- Rear wall of an open wash bath, continued upward to keep splashes off the kitchen wall.
- Datum: top face of the bath floor, machine centre line, front face of this wall.
- The bath's floor and ends, 2 mm sheet, butt against the front face: 1,040 mm apart inside, 300 high. The side rims run out to ±600 at 300.
- Below 250 mm the cabinet leaves 1,150 mm of width.
- Splash height: at least 120 mm above the rim.
- A rear cover lies in a plane 55 mm behind the front face, with M5 screws at x = 0 and ±450, 440 mm up.
- A tray under the bath is screwed on from behind with M5 at x = ±300, 19 mm below the datum. Its rear wall is 806 mm wide; its side walls, 808 mm apart, run forward past this wall, with their top edges 10 mm below the datum.
- A rail 50 mm up carries 160 N.
- Water up to the rim at up to 85 °C, with detergent.
- 1,000 a year.

The part must be bath wall, splash guard and fixing for two covers. One folded sheet does all three and leaves no seam along the rear waterline. It is 2 mm stainless 304, for hot detergent and for welding to the 2 mm bath. It is laser cut and folded on a press brake.

The wall rises straight to 382 mm, leans back 30 mm over the next 76, and ends in a 25 mm flat top at 458. That is 158 mm above the rim. A 30 mm lip turns down in the rear cover's plane and takes three clinch nuts.

Above the cabinet the sheet is 1,200 mm wide. Below 250 mm it narrows to 1,064, which leaves a 10 mm land beside the weld at each bath end. A skirt reaches 28 mm below the floor for the tray's two clinch nuts. From 7 mm down it is only 800 mm wide, so the tray's side walls pass it with 4 mm to spare at each end.

CAD program (CadQuery, mm):

```python
"""Backsplash. Origin on the machine's centre line, level with the top face of the bath floor; y points to the rear, and the wall's front face lies at y = 305."""

import cadquery as cq

TANK_T = 2
WIDTH, DEPTH, RIM_Z = 1200, 730, 790
APRON = 50
SIDE_RIM = 60
SLOPE_W = 20
SPLASH_Y, SPLASH_KNEE, SPLASH_H, SPLASH_TOP = 305, 82, 158, 25
TANK_H = 300
SPLASH_LIP = 30
SKIRT = 28
WELD_LAND = 10
FLOOR_LAND = 7
FLOOR_Z = RIM_Z - TANK_H
TANK_X = WIDTH / 2 - SIDE_RIM - SLOPE_W
OVERHANG = 5
RAIL = 50
CABINET_Z = 190
CABINET_Y = DEPTH / 2 - OVERHANG
REAR_SCREWS = [(x, z) for z in (CABINET_Z + RAIL / 2, RIM_Z + SPLASH_H - 18) for x in (-450, 0, 450)]
COVER_W = 810
COVER_PLAY = 5
LEDGE = 25
COVER_SCREW_XS = (-300, 300)
COVER_SCREW_Z = FLOOR_Z - 19
CLINCH = {4: (5.4, 7.9, 2), 5: (6.4, 8.7, 2), 6: (8.7, 11, 4)}  # thread: hole, body, height


def fold(path, t, start, end):
    """Folded sheet: its section lies left of the path in YZ, and runs from start to end along X."""
    points = [cq.Vector(*p) for p in path]
    directions = [(b - a).normalized() for a, b in zip(points, points[1:])]
    normals = [cq.Vector(-d.y, d.x) for d in directions]
    corners = list(zip(normals, normals[1:]))
    shifts = [normals[0], *((a + b) * (1 / (1 + a.dot(b))) for a, b in corners), normals[-1]]
    far = [p + s * t for p, s in zip(points, shifts)]
    radii = [2 * t if a.cross(b).z > 0 else t for a, b in corners]
    outline = [(p.x, p.y) for p in points + far[::-1]]
    sheet = cq.Workplane("YZ").workplane(offset=start).polyline(outline).close().extrude(end - start)
    middle = (start + end) / 2
    for near, opposite, r in zip(points[1:], far[1:], radii):
        for p, radius in ((near, r), (opposite, 3 * t - r)):
            corner = cq.selectors.NearestToPointSelector((middle, p.x, p.y))
            sheet = sheet.edges("|X").edges(corner).fillet(radius)
    return sheet


def across(y):
    """Workplane with coordinates x, z at this y."""
    return cq.Workplane("XZ", origin=(0, y, 0))


def holes(y, centres, d, reach=3):
    """Cutter for round holes through the sheet that lies at this y."""
    return across(y).pushPoints(centres).circle(d / 2).extrude(reach, both=True)


def tank_wall(path, y, skirt_x):
    """Long wall of the tank: full width above the cabinet, narrower inside it, and narrower again below the floor."""
    sides = (
        across(y)
        .pushPoints([(WIDTH / 2, 0), (-WIDTH / 2, 0)])
        .rect(2 * (WIDTH / 2 - TANK_X - TANK_T - WELD_LAND), 2 * (TANK_H - APRON))
        .extrude(LEDGE + 1, both=True)
        .edges("|Y")
        .fillet(5)
    )
    skirt_z = -FLOOR_LAND - TANK_H / 2
    skirt_ends = (
        across(y)
        .pushPoints([(WIDTH / 2, skirt_z), (-WIDTH / 2, skirt_z)])
        .rect(WIDTH - 2 * skirt_x, TANK_H)
        .extrude(LEDGE + 1, both=True)
        .edges("|Y")
        .fillet(2)
    )
    return fold(path, TANK_T, -WIDTH / 2, WIDTH / 2).cut(sides).cut(skirt_ends)


SPLASH = [(CABINET_Y, TANK_H + SPLASH_H), (CABINET_Y - SPLASH_TOP, TANK_H + SPLASH_H), (SPLASH_Y, TANK_H + SPLASH_KNEE)]

splash = (
    tank_wall([(CABINET_Y, TANK_H + SPLASH_H - SPLASH_LIP), *SPLASH, (SPLASH_Y, -SKIRT)], SPLASH_Y, COVER_W / 2 - COVER_PLAY)
    .cut(holes(SPLASH_Y, [(x, COVER_SCREW_Z - FLOOR_Z) for x in COVER_SCREW_XS], CLINCH[5][0]))
    .cut(holes(CABINET_Y, [(x, z - FLOOR_Z) for x, z in REAR_SCREWS if z > RIM_Z], CLINCH[5][0]))
)

result = splash
```
